Where the cable harness crosses the robot's shoulder it can be struck by parts and grippers. Make a guard that shields it from outside and above and also carries its clip.

Origin: the first fixing point; x forward, z up, y outward from the robot. There are three M6 threads, each with a loose 54.5 long distance piece standing on it: at (0,0) and (38,-4) on a face at y=0, and at (199,-32) on a face at y=-30. The harness is 52 across and passes on the robot's side of the guard. Its clip bolts flat to the guard's inner side, centred at x=154, z=28, with two M4 nuts 70 apart across the harness, which falls 3° toward the front. The fixing faces are on castings and may be a few tenths out. 150 a year, in oily air.

The fixing faces differ by 30 mm, so the guard needs a step. I cut it from 3 mm S355 sheet and make the step with two opposite bends of about 48°. Both panels then lie flat on their distance pieces. Sheet work needs no tooling at 150 a year, and powder coat protects it from the oily air.

The front panel is about 147 high, so it covers the 52 mm harness and leaves room for both clip screws, in 4.5 holes. A 3 mm top plate shields the harness from above and stiffens the guard. It follows the step from end to end and is welded to the panels' top edges, which are all cut level at z=101. Its outer edge stands on the middle of theirs, which leaves a corner for the weld. The plate reaches 53 in from the panels' inner side: 1 past the harness, which reaches 52 in its clip, and 1.5 short of the fixing faces. A lip folded from the front panel's top edge, 46 mm deep overall, would reach only 43 in and leave 9 mm of the harness open along its whole length of 95. Over the other 158 of the guard's 253, nothing would cover the harness from above.

The three fixing holes are 7 mm for M6, to take up the castings' error. The whole guard is about 253 long.

CAD program (build123d, mm):

```python
"""Front guard, drawn where it stands on the robot: x is measured forward from the robot's upright turning axis S, z up from the shelf it stands on.
The brief's origin lies at x = 296, y = -441, z = 482 here, and y runs toward the robot, opposite to the brief's."""

import math
from collections import namedtuple
from build123d import *

SHOULDER = (740, 450)  # axis L: ahead of axis S, above the shelf
STOCK = 3  # on cast faces that are machined
DRAFT = 1.5
LEAD_IN = 1
PITCH = {3: 0.5, 4: 0.7, 5: 0.8, 6: 1, 8: 1.25, 10: 1.5, 12: 1.75, 16: 2, 20: 2.5, 24: 3}
CLEARANCE = {3: 3.4, 4: 4.5, 5: 5.5, 6: 6.6, 8: 9, 10: 11, 12: 13.5, 16: 17.5, 20: 22}
COUNTERBORE = {4: 8, 5: 10, 6: 11, 8: 15, 10: 18, 12: 20, 16: 26, 20: 40}
AXES = {"x": Vector(1, 0, 0), "y": Vector(0, 1, 0), "z": Vector(0, 0, 1)}
CENTRE = (0, 0)


def polar(radius, angle, at=CENTRE):
    return (at[0] + radius * math.cos(math.radians(angle)), at[1] + radius * math.sin(math.radians(angle)))


def ring(radius, count, first=0, at=CENTRE):
    return [polar(radius, first + 360 * k / count, at) for k in range(count)]


def point(axis, s, spot=CENTRE):
    """s along the axis; spot holds the other two coordinates, in the order x, y, z."""
    u, v = spot
    return Vector({"x": (s, u, v), "y": (u, s, v), "z": (u, v, s)}[axis])


def along(axis, s=0, spot=CENTRE, way=1, turn=0):
    """The place of a piece whose own z lies along that axis."""
    return Plane(point(axis, s, spot), x_dir=point(axis, 0, (1, 0)), z_dir=AXES[axis] * way).location * Rot(0, 0, turn)


Cut = namedtuple("Cut", "kind axis size start end spots more", defaults=((CENTRE,), 0))


def holes(axis, d, start, end, spots):
    return Cut("hole", axis, d, start, end, spots)


def taps(axis, size, start, end, spots, pitch=0):
    return Cut("tap", axis, size, start, end, spots, pitch or PITCH[size])


class Bolts(namedtuple("Bolts", "axis size length head joint spots")):
    """A set of cap screws, class 12.9, fitted with thread locker on degreased faces: their heads bear at head, and their thread begins at joint."""

    @property
    def way(self):
        return math.copysign(1, self.joint - self.head)

    @property
    def thread_end(self):
        return self.head + self.way * (self.length + 2 * PITCH[self.size])

    def at(self, centre):
        return self._replace(spots=[(u + centre[0], v + centre[1]) for u, v in self.spots])

    def turned(self, angle):
        return self._replace(spots=[polar(math.hypot(u, v), math.degrees(math.atan2(v, u)) + angle) for u, v in self.spots])

    def upright(self):
        """The same screws in a piece whose own z is their axis."""
        return self._replace(axis="z", spots=[(u, -v if self.axis == "y" else v) for u, v in self.spots])

    def through(self, past=0):
        return holes(self.axis, CLEARANCE[self.size], self.head, self.joint + self.way * past, self.spots)

    def spot_faced(self, depth=STOCK):
        return Cut("spot", self.axis, COUNTERBORE[self.size], self.head - self.way * depth, self.head, self.spots)

    def tapped(self, end=None):
        return taps(self.axis, self.size, self.joint, self.thread_end if end is None else end, self.spots)

    def threaded(self):
        """The holes of a bought part."""
        return Cut("spot", self.axis, self.size, self.joint, self.thread_end, self.spots)

    def places(self, frame):
        return [frame * along(self.axis, self.head, spot, -self.way) for spot in self.spots]

    def threads(self):
        return [{"male": False, "d": self.size, "pitch": PITCH[self.size], "from": tuple(point(self.axis, self.joint, s)), "to": tuple(point(self.axis, self.thread_end, s))} for s in self.spots]


SADDLE_PITCH = 70
SPACER = 54.5
GUARD_THICK = 3
GUARD_RADIUS = 3
GUARD_HOLE = 7  # ISO 273 coarse for M6


def guard_bolts(guard_y, spots):
    """M6 screws through a guard and its spacers."""
    return Bolts("y", 6, 70, guard_y - GUARD_THICK / 2, guard_y + GUARD_THICK / 2 + SPACER, spots)


FRONT_GUARD_BOLTS = [guard_bolts(-497, [(296, 482), (334, 478)]), guard_bolts(-467, [(495, SHOULDER[1])])]
Guard = namedtuple("Guard", "rows lips bolts saddles stays", defaults=([],))  # saddles are x, y, z and the harness's slope
FRONT_TOP, TOP_REACH = 583, 53  # the level of the panels' top edges, and how far the top plate reaches in from their inner side: past the harness, and short of the fixing faces
FRONT_GUARD = Guard([(283, -497, 469, FRONT_TOP), (358, -497, 463, FRONT_TOP), (385, -467, 436, FRONT_TOP), (510, -467, 436, FRONT_TOP), (536, -467, 484, FRONT_TOP)], [], FRONT_GUARD_BOLTS, [(450, -467, 510, -3)])


def belt(axis, s, circles, inset=0.0):
    """An outline of tangents round circles (u, v, radius), counterclockwise; a negative radius is a hollow."""
    rounds = [((u, v), r - inset) for u, v, r in circles]
    normals = [math.degrees(math.atan2(b[1] - a[1], b[0] - a[0]) - math.acos((ra - rb) / math.dist(a, b))) for (a, ra), (b, rb) in zip(rounds, rounds[1:] + rounds[:1])]
    edges = []
    for k, (at, r) in enumerate(rounds):
        come, go, (next_at, next_r) = normals[k - 1], normals[k], rounds[(k + 1) % len(rounds)]
        sweep = (go - come) % 360 - (360 if r < 0 else 0)
        edges.append(Edge.make_three_point_arc(*(point(axis, s, polar(r, come + sweep * f, at)) for f in (0, 0.5, 1))))
        edges.append(Edge.make_line(point(axis, s, polar(r, go, at)), point(axis, s, polar(next_r, go, next_at))))
    return Wire(edges)


def corners(low, high, r):
    return [(low[0] + r, low[1] + r, r), (high[0] - r, low[1] + r, r), (high[0] - r, high[1] - r, r), (low[0] + r, high[1] - r, r)]


def pad(axis, circles, start, end, edge=0, draft=DRAFT):
    """An outline drawn from start to end with draft, and rounded there."""
    inset = min(abs(end - start) * math.tan(math.radians(draft)), min(r for *_, r in circles if r > 0) - edge - 1)
    if inset > 0:
        body = Solid.make_loft([belt(axis, start, circles), belt(axis, end, circles, inset)], ruled=True)
    else:
        body = Solid.extrude(Face(belt(axis, start, circles)), AXES[axis] * (end - start))
    return body.fillet(edge, [e for e in body.edges() if all(abs((e @ f).dot(AXES[axis]) - end) < 1e-3 for f in (0, 0.5, 1))]) if edge else body


def prism(axis, points, start, end):
    return Solid.extrude(Face(Wire.make_polygon([point(axis, start, p) for p in points])), AXES[axis] * (end - start))


def half_section(points):
    """A face in the plane xz through (radius, z), or (radius, z, fillet)."""
    outline = Face(Wire.make_polygon([(p[0], 0, p[1]) for p in points]))
    for r, z, radius in (p for p in points if len(p) == 3):
        outline = outline.fillet_2d(radius, [min(outline.vertices(), key=lambda v: (Vector(v) - Vector(r, 0, z)).length)])
    return outline


def spun(axis, points, at=CENTRE):
    return Solid.revolve(half_section(points), 360, Axis.Z).moved(along(axis, 0, at))


def drilled_past(cut):
    """How much deeper than its thread or reamed length a blind hole is drilled."""
    return {"tap": 3 * cut.more, "ream": 0.6}.get(cut.kind, 0)


def cutters(cut):
    """What one machined feature takes away."""
    way, r = math.copysign(1, cut.end - cut.start), cut.size / 2
    start, end = cut.start, cut.end
    if cut.kind == "flat":
        return [pad(cut.axis, corners(*cut.spots, cut.size), start - way, end, draft=0)]
    if cut.kind == "shoulder":
        return [pad(cut.axis, [(u, v, island + cut.size) for u, v, island in cut.spots], start - way, end, draft=0).cut(pad(cut.axis, cut.spots, start - 2 * way, end + way, draft=0))]
    if cut.kind == "face" and cut.more:
        inner = cut.more / 2
        outline = [(inner - LEAD_IN, start - way), (r, start - way), (r, end), (inner, end), (inner, start + way * LEAD_IN), (inner - LEAD_IN, start)]
    elif cut.kind in ("seat", "lead"):
        floor = [(r, end), (0, end)] if cut.kind == "seat" else [(0, start + way * LEAD_IN)]
        outline = [(0, start - way), (r + LEAD_IN, start - way), (r + LEAD_IN, start), (r, start + way * LEAD_IN), *floor]
    elif cut.kind in ("tap", "ream", "blind"):
        core, deep = r - cut.more / 2, end + way * drilled_past(cut)
        outline = [(0, start - way), (r, start - way), *([(r, end), (core, end)] if cut.more else []), (core, deep), (0, deep + way * 0.6 * core)]
    elif cut.kind in ("back", "groove"):
        outline = [(cut.more / 2, start), (r, start), (r, end), (cut.more / 2, end)]
    else:
        end += way * (cut.kind in ("hole", "tooling"))
        outline = [(0, start - way), (r, start - way), (r, end), (0, end)]
    return [spun(cut.axis, outline, spot) for spot in cut.spots]


def machine(*cuts):
    """Takes the features out of the piece that is being built: faces and seats first, then all the holes."""
    milled = ("flat", "shoulder", "face", "seat", "lead", "back", "groove")
    for cut in (c for c in cuts if c.kind in milled):
        add(cutters(cut), mode=Mode.SUBTRACT)
    for kinds in (("spot",), ("hole", "tap", "ream", "tooling"), ("blind",)):
        if tools := [tool for c in cuts if c.kind in kinds for tool in cutters(c)]:
            add(tools, mode=Mode.SUBTRACT)


Panel = namedtuple("Panel", "start way length low high bend")  # low, high: the edges' z at both ends; bend: degrees at its far end


def panels(guard):
    """The flat panels of a guard between its bends."""
    ways = [Vector(b[0] - a[0], b[1] - a[1]).normalized() for a, b in zip(guard.rows, guard.rows[1:])]
    bends = [0, *(math.degrees(math.atan2(a.cross(b).Z, a.dot(b))) for a, b in zip(ways, ways[1:])), 0]
    trims = [(GUARD_RADIUS + GUARD_THICK / 2) * math.tan(math.radians(abs(bend)) / 2) for bend in bends]
    return [Panel(Vector(*a[:2]) + way * trims[k], way, math.dist(a[:2], b[:2]) - trims[k] - trims[k + 1], (a[2], b[2]), (a[3], b[3]), bends[k + 1])
            for k, (a, b, way) in enumerate(zip(guard.rows, guard.rows[1:], ways))]


LIP_SET_BACK = 14


def lip_line(panel, edge):
    """Both ends of a lip's root in the panel's own plane, and the way out from it."""
    z = panel.high if edge == "top" else panel.low
    a, b = Vector(0, z[0]), Vector(panel.length, z[1])
    run = (b - a).normalized()
    return a + run * LIP_SET_BACK, b - run * LIP_SET_BACK, Vector(-run.Y, run.X) * (1 if edge == "top" else -1)


def folded(guard):
    """Panels, bends and lips of a guard."""
    half, solids = GUARD_THICK / 2, []
    for k, panel in enumerate(panels(guard)):
        plane = Plane(panel.start, x_dir=panel.way, z_dir=panel.way.cross(AXES["z"]))
        outline = [(0, panel.low[0]), (panel.length, panel.low[1]), (panel.length, panel.high[1]), (0, panel.high[0])]
        solids.append(prism("z", outline, -half, half).moved(plane.location))
        if abs(panel.bend) > 0.01:
            end = Face(Wire.make_polygon([(panel.length, z, w) for z, w in ((panel.low[1], -half), (panel.high[1], -half), (panel.high[1], half), (panel.low[1], half))]))
            way = math.copysign(1, panel.bend)
            solids.append(Solid.revolve(end, abs(panel.bend), Axis((panel.length, 0, -way * (GUARD_RADIUS + half)), (0, way, 0))).moved(plane.location))
        for _, edge, depth in (lip for lip in guard.lips if lip[0] == k):
            a, b, out = lip_line(panel, edge)
            down = Vector(0, 0, -1)
            root = Face(Wire.make_polygon([a + down * half, b + down * half, b - down * half, a - down * half]))
            hinge = Axis(a + down * (GUARD_RADIUS + half), out.cross(down))
            solids += [s.moved(plane.location) for s in (Solid.revolve(root, 90, hinge), Solid.extrude(root.rotate(hinge, 90), down * depth))]
    return solids


def top_plate(guard):
    """It is welded on the panels' top edges, from their middle inward, and follows the step."""
    sides = [Vector(-panel.way.Y, panel.way.X) for panel in panels(guard)]  # toward the robot
    reach = GUARD_THICK / 2 + TOP_REACH
    inner = [Vector(*row[:2]) + (a + b) * (reach / (1 + a.dot(b))) for row, a, b in zip(guard.rows, sides[:1] + sides, sides + sides[-1:])]
    return prism("z", [row[:2] for row in guard.rows] + [(at.X, at.Y) for at in inner[::-1]], FRONT_TOP, FRONT_TOP + GUARD_THICK)


def saddle_bolts(guard):
    return [Bolts("y", 4, 8, y - GUARD_THICK / 2, y + GUARD_THICK / 2, ring(SADDLE_PITCH / 2, 2, slope + 90, (x, z))) for x, y, z, slope in guard.saddles]


def guard_holes(guard):
    return [holes("y", GUARD_HOLE if b in guard.bolts else CLEARANCE[b.size], b.head, b.head + GUARD_THICK, b.spots) for b in guard.bolts + guard.stays + saddle_bolts(guard)]


guard = FRONT_GUARD

with BuildPart() as part:
    add(folded(guard))
    add(top_plate(guard))
    machine(*guard_holes(guard))

result = part.part
```
